- Job: the near middle sheet of a rail cart's load deck. 60 a year.
- Datum: cart centre; x along travel, y along the deck.
- Meets neighbouring steel sheets flush at y = 0 and y = -1,210. Those sheets will take the thickness chosen here.
- Lies on two girders, x = 455 to 735 on each side, and on cross flats 60 wide at y = 0, -240, -480, -720, -960 and -1,200.
- Steel side skirts, outer faces at x = ±888, join its underside.
- Load: a 200 x 200 foot with 61 kN, 25% more when a crane sets it down, anywhere within x = ±800.
- The top must be flat. Dry hall with grinding dust.
- Cutting table: 2,500 x 1,250.

The foot decides the thickness. Between cross flats the plate spans 180 mm clear. Treated as a clamped strip 200 wide, it sees 306 N/mm x 180²/12 = 827 N m. At 15 mm the strip's modulus is 7,500 mm³, so the stress is 110 MPa, or 138 at set-down. A 10 mm plate would reach 310 MPa at set-down, above the 235 MPa yield of S235.

S235 welds readily to the frame and needs no more strength than this. The sheet is a plain rectangle, 1,800 x 1,210, plasma-cut in one piece within the table. Its width leaves a 12 mm lip outside each skirt, where the skirt's outer fillet finds room under the deck. Both end seams lie over cross flats, which back the butt welds between the girders.

The part in build123d (millimetres):

```python
"""Deck middle. Drawn about the sheet's own middle, which lies at x = 0, y = -605 from the cart's centre."""

from functools import cache
from build123d import *

DECK_W = 1800
DECK_T = 15
ROW_PITCH = 480
CROSS_W = 60
ROWS = [k * ROW_PITCH / 2 for k in (-5, -3, -1, 1, 3, 5)]
BAY_Y = LUG_Y = ROWS[4]
LEDGE = 40
OPENING_L = 2 * ROW_PITCH - CROSS_W + 2 * LEDGE
SEAM_Y = BAY_Y + OPENING_L / 2


def flat(length, width, t):
    """A rectangle of plate or a length of flat bar, its top at z = 0."""
    with BuildPart() as part:
        with BuildSketch():
            Rectangle(length, width)
        extrude(amount=-t)
    return part.part


@cache
def make_deck_middle():
    return flat(DECK_W, SEAM_Y, DECK_T)


result = make_deck_middle()
```
